- Carries a long tube above a robot's forearm, through which an air hose slides to the tool. Ten a year.
- Datum: the rear edge and top face of a 6 mm stainless bracket, 225 mm long, to which it is welded upright along the middle.
- The tube is Ø42 × 4, from 135 to 1,043 mm ahead of the datum, its underside 64 mm above the bracket. It is welded along this part.
- A plastic mouthpiece grips the first 10 mm of the tube.
- Separate gussets at 155 and 217 mm take the sideways loads.
- Load: the hose may pull up or down with 100 N at the tube's front end.
- Washed daily, in a damp food room.

Ahead of the bracket the tube is a cantilever, so the support should be deep at the bracket and shallow further out. That is a long triangle, and a flat sheet gives it directly: 6 mm 304, laser-cut, with nothing to tool up for ten pieces.

It is 64 mm high at the root, the full gap between bracket and tube. From 235 mm on, the lower edge rises, until 10 mm is left at the tip, 600 mm from the datum. Beyond that the tube carries itself over its last 443 mm.

At the bracket's front edge the pull has a lever of 818 mm, which makes 82 N m. The fin alone has 6 × 64² / 6 = 4,100 mm³ there, so it sees 20 MPa before the tube helps.

The fin starts 14 mm ahead of the tube's rear end, which leaves the mouthpiece its 10 mm of grip.

The model, in build123d:

```python
"""Guide fin, drawn lying flat: x runs forward and y up. The bracket's rear edge is at x = 15, its top face at y = 391."""

import math
from typing import NamedTuple
from build123d import *

STOCK = 3  # on the machined faces of castings
PITCH = {4: 0.7, 5: 0.8, 6: 1, 8: 1.25, 10: 1.5, 12: 1.75, 16: 2, 20: 2.5, 24: 3}
TAP_DRILL = {4: 3.3, 5: 4.2, 6: 5, 8: 6.8, 10: 8.5, 12: 10.2, 16: 14, 20: 17.5, 24: 21}
CLEAR = {4: 4.5, 5: 5.5, 6: 6.6, 8: 9, 10: 11, 12: 13.5, 16: 17.5, 20: 22}
WAYS = {s + a: Vector(*(int(s + "1") * (a == b) for b in "XYZ")) for s in "+-" for a in "XYZ"}
CENTRE = ((0, 0),)


def point(axis, level, u=0, v=0):
    """A point at a level along an axis; u and v are the other two coordinates, in the order x, y, z."""
    return Vector({"X": (level, u, v), "Y": (u, level, v), "Z": (u, v, level)}[axis[-1]])


def seat(way, level, u=0, v=0):
    """A place whose z axis points the given way."""
    return Plane(point(way, level, u, v), x_dir=(0, 1, 0) if way[-1] == "X" else (1, 0, 0), z_dir=WAYS[way]).location


def grid(us, vs):
    return [(u, v) for u in us for v in vs]


def joined_arcs(arcs):
    """A face on XY bounded by arcs (start, middle, end) and the straight lines between them."""
    edges = []
    for (a, middle, b), following in zip(arcs, arcs[1:] + arcs[:1]):
        if (b - a).length > 1e-6:
            edges.append(Edge.make_three_point_arc(a, middle, b))
        if (following[0] - b).length > 1e-6:
            edges.append(Edge.make_line(b, following[0]))
    return Face(Wire(edges))


def outline(corners):
    """A polygon of corners (u, v) or, rounded, (u, v, radius)."""
    spots, arcs = [Vector(*c[:2]) for c in corners], []
    for k, (corner, p) in enumerate(zip(corners, spots)):
        radius = corner[2] if len(corner) > 2 else 0
        a, b = (spots[k - 1] - p).normalized(), (spots[(k + 1) % len(spots)] - p).normalized()
        half = math.radians(a.get_angle(b)) / 2
        middle = p + (a + b).normalized() * (radius / math.sin(half) - radius) if radius else p
        arcs.append((p + a * (radius / math.tan(half)), middle, p + b * (radius / math.tan(half))))
    return joined_arcs(arcs)


def laid(axis, level, sketch):
    return Pos(point(axis, level)) * ({"X": Plane.YZ, "Y": Plane.XZ, "Z": Plane.XY}[axis[-1]] * sketch)


def pad(axis, start, end, sketch, edge=0, mode=Mode.ADD):
    """Extrudes a sketch between two levels; edge rounds both rims."""
    solid = extrude(laid(axis, start, sketch), end - start, dir=point(axis, 1), mode=Mode.PRIVATE).solid()
    if edge:
        solid = solid.fillet(edge, [e for e in solid.edges() if abs((e @ 1 - e @ 0).dot(point(axis, 1))) < 1e-6])
    add(solid, mode=mode)


def sleeve(d, start, end, bore=0, edge=0):
    """The profile of a plain ring or disc."""
    return [(bore / 2, start), (d / 2, start, edge), (d / 2, end, edge), (bore / 2, end)]


class Cut(NamedTuple):
    """A machined feature on the face that looks the given way: face, shoulder (round a spigot), bore, drill, ream, sink or tap."""
    kind: str
    way: str
    level: float
    d: float
    depth: float = STOCK
    at: tuple = CENTRE
    opening: float = 0  # the diameter already open in its floor, or that of the spigot
    fine: float = 0  # the pitch of a fine thread

    @property
    def pitch(self):
        return self.fine or PITCH[self.d]

    @property
    def tap_drill(self):
        return self.d - self.fine if self.fine else TAP_DRILL[self.d]


def machine(cuts):
    """Takes the machined features off the piece that is being built."""
    tools = []
    for c in cuts:
        r = c.d / 2
        if c.kind in ("face", "shoulder"):
            profile = sleeve(c.d + 1, 0, c.depth + 1, c.opening * (c.kind == "shoulder"))
        elif c.kind == "tap":
            core, floor = c.tap_drill / 2, -c.depth - 2 * c.pitch
            profile = [(0, 0), (r, 0), (r, -c.depth), (core, -c.depth), (core, floor), (0, floor - 0.6 * core)]
        elif c.kind == "bore":
            profile = [(0, 0), (r + 0.6, 0), (r, -0.6), (r, -c.depth), (0, -c.depth)]
        else:
            profile = sleeve(c.d, -c.depth, 0)
        tool = Solid.revolve(Plane.XZ * outline(profile), 360, Axis.Z)
        tools += [seat(c.way, c.level, *p) * tool for p in c.at]
    if tools:
        add(tools, mode=Mode.SUBTRACT)


def pierced(sketch, holes):
    """A sketch less round holes, given as (diameter, places)."""
    discs = [Face(Wire.make_circle(d / 2, Plane((*p, 0)))) for d, places in holes for p in places]
    return sketch.cut(*discs).faces()[0] if discs else sketch


def plate(thickness, sketch, holes=(), cuts=()):
    """A flat piece on z = 0."""
    with BuildPart() as piece:
        pad("Z", 0, thickness, pierced(sketch, holes))
        machine(cuts)
    return piece.part


class Channel(NamedTuple):
    """A sheet along x with both long edges bent up, or only the one on -y; outside sizes. Holes in the legs are given by x and height."""
    thickness: float
    length: float
    width: float
    height: float
    web_holes: list = []
    leg_holes: list = []
    cuts: list = []
    both: bool = True
    windows: list = []  # in the web: x from and to, y from and to, corner

    @property
    def radius(self):
        return 1.5 * self.thickness


CLAMPS = {20: (33, 50, 36), 25: (33, 50, 36), 30: (40, 59, 42), 35: (52, 71, 58), 42: (52, 71, 58)}  # DIN 3015-1 by bore: screw span, length, height


def clamp_span(bore):
    """Between the two M6 screws of a block clamp."""
    return CLAMPS[bore][0]


def clamp_holes(way, level, u, v, along, bore):
    """The two threads for a block clamp whose cable runs along the given axis."""
    du, dv = (0, clamp_span(bore) / 2) if point(way, 0, 1, 0).dot(WAYS[along]) else (clamp_span(bore) / 2, 0)
    return Cut("tap", way, level, 6, 14, [(u - du, v - dv), (u + du, v + dv)])


def shifted(places, origin):
    return [(origin[0] + u, origin[1] + v) for u, v in places]


GEARBOX_TOP = 385
BRIDGE_SCREWS = grid((155, 215), (-70, 70))
BRIDGE_REAR = 15
VALVE_ISLAND = (45, -72)
VALVE_SCREWS = grid((0,), (-52, 52))
RETRACTOR = (45, 95)
RETRACTOR_SCREWS = grid((0,), (-28, 28))
SIDE_PLATE_SCREWS, SIDE_PLATE_Z = grid((45, 125), (0,)), 452
LOOP_CLAMP = ("+Y", -188, 18, 52, "-X", 25)  # inside the right leg, at its rear edge, where the fork hose's storage loop starts
BRIDGE = Channel(6, 225, 388, 90, [(CLEAR[8], shifted(BRIDGE_SCREWS, (-BRIDGE_REAR, 0)))], [],
                 [Cut("tap", "+Z", 6, 6, 8, shifted(VALVE_SCREWS, VALVE_ISLAND) + shifted(RETRACTOR_SCREWS, RETRACTOR)), clamp_holes("-Y", -194, *LOOP_CLAMP[2:]),
                  *(Cut("tap", way, level, 6, 8, shifted(SIDE_PLATE_SCREWS, (0, SIDE_PLATE_Z - GEARBOX_TOP))) for way, level in (("+Y", 194), ("-Y", -194)))])
GUIDE = (42, 4, 150, 1058, 476)  # diameter, wall, from, to, height
FIN = 6

foot, top = GEARBOX_TOP + BRIDGE.thickness, GUIDE[4] - GUIDE[0] / 2

result = plate(FIN, outline([(GUIDE[2] + 14, foot), (250, foot, 20), (615, top - 10, 3), (615, top), (GUIDE[2] + 14, top)]))
```
